Subject: the bottom of an upright oil filter housing. The housing is a tube, 238 mm outside and 230 inside, that stands on this part and is joined to it for good.

From the housing's axis: clean oil leaves downward on the axis, and dirty oil enters from below at 85 mm. Both lines are 1/2 in NPT pipe. The filter element stands upright on the axis; it is 112 mm outside with a 40 mm bore. Oil passes through it from outside to inside. It must be centred, yet lift out by hand.

The housing can see 20.7 bar. The element weighs 2.2 kg. Indoor use, oil with some dissolved ammonia. 120 a year.

The floor is a flat end under pressure, a pipe connection and a seat for the element at once. Turning it from a forged P355 disc gives all the round features, with the outlet, on the lathe; a jig places the inlet.

It is 238 mm across, flush with the tube for welding, and 25 mm thick. At 20.7 bar a plain disc with a clamped edge sees 0.75 × 2.07 × 115² / 25² = 33 MPa, or 54 MPa if the edge can tilt. The port on the axis may double that, which P355 still carries easily.

A spigot 39.8 mm across and 8 mm high centres the element, with a chamfer to lead it on. The outlet is tapped from below and continues as a 14 mm bore through the spigot, so it draws from inside the element. The spigot centres but does not seal: it has 0.1 mm of play all round, and dirty oil that creeps under the element's end gets past it. The element therefore needs a soft gasket on that end, pressed tight by the housing's lid. As it now fills the whole height from floor to lid, it must be shorter by the gasket's squeezed thickness. The inlet is tapped right through and opens outside the element. The lower rim is rounded to 18 mm.

The part in build123d (millimetres):

```python
"""Bypass floor."""

import math
from collections import namedtuple
from build123d import *

X = Vector(1, 0, 0)
Z = Vector(0, 0, 1)
ORIGIN = Vector(0, 0, 0)
CUT = Mode.SUBTRACT
Size = namedtuple("Size", "d wall reach band grip pitch", defaults=(0, 0, 0, 0))
DN8, DN15, DN20 = Size(13.7, 3, 21, 21, 10, 1.411), Size(21.3, 3.7, 28, 30, 13, 1.814), Size(26.9, 4, 33, 37, 14, 1.814)
NPT_CORES = {DN8.d: 11.9, DN15.d: 18.9, DN20.d: 24.5}  # the least that the taps enter; ports are tapped parallel and take sealant
BYPASS_ELEMENT = (112, 40)
CAN_X = -565
CAN = Size(238, 4)
CAN_FLOOR_T = 25
BYPASS_SPIGOT_L = 8
FEED_X = CAN_X + 85


def holes(d, points, way, depth, mode=CUT):
    add([Solid.make_cylinder(d / 2, depth, Plane(p, z_dir=way)) for p in points], mode=mode)


class Drilling(namedtuple("Drilling", "d places way depth pitch reamed", defaults=(0, False))):
    """Like holes; with a pitch they are tapped to their depth, and drilled deeper at the core size."""

    @property
    def core(self):
        return NPT_CORES.get(self.d) or round(self.d - self.pitch, 1)

    @property
    def core_depth(self):
        return self.depth + math.ceil(2 * self.pitch)


def ported(thread, mouths, way, d, depth):
    """A tapped port with the drilling behind it."""
    return Drilling(thread.d, mouths, way, thread.grip + 3, thread.pitch), Drilling(d, mouths, way, depth)


def drill(*table):
    for row in table:
        holes(row.d, row.places, row.way, row.depth)
        if row.pitch:
            holes(row.core, row.places, row.way, row.core_depth)


def outline(points):
    """A polygon; a corner with a third number is rounded to that radius."""
    turn = sum(a[0] * b[1] - b[0] * a[1] for a, b in zip(points, [*points[1:], points[0]]))
    with BuildSketch() as shape:
        Polygon(*[p[:2] for p in points][:: 1 if turn > 0 else -1], align=None)
        for u, v, r in (p for p in points if len(p) == 3):
            fillet(shape.vertices().sort_by_distance((u, v, 0))[0], r)
    return shape.sketch


def turned(profile, way=Z, centre=ORIGIN, mode=Mode.ADD):
    """Revolves a profile of radius and height about way."""
    frame = Plane(centre, z_dir=way)
    section = Plane(centre, x_dir=frame.x_dir, z_dir=-frame.y_dir) * (outline(profile) if isinstance(profile, list) else profile)
    revolve(section.faces(), Axis(centre, way), mode=mode)


def bypass_spigot(face, way):
    """It centres an end of the element."""
    r = BYPASS_ELEMENT[1] / 2 - 0.1
    return [(radius, face + way * z) for radius, z in ((r, 0), (r, BYPASS_SPIGOT_L - 3), (r - 2, BYPASS_SPIGOT_L), (0, BYPASS_SPIGOT_L))]


def bypass_floor_profile():
    return [(0, 0), (CAN.d / 2, 0, 18), (CAN.d / 2, CAN_FLOOR_T), *bypass_spigot(CAN_FLOOR_T, 1)]


def bypass_floor_holes():
    return [*ported(DN15, [ORIGIN], Z, 14, CAN_FLOOR_T + BYPASS_SPIGOT_L), Drilling(DN15.d, [X * (FEED_X - CAN_X)], Z, CAN_FLOOR_T, DN15.pitch)]


with BuildPart() as floor:
    turned(bypass_floor_profile())
    drill(*bypass_floor_holes())

result = floor.part
```
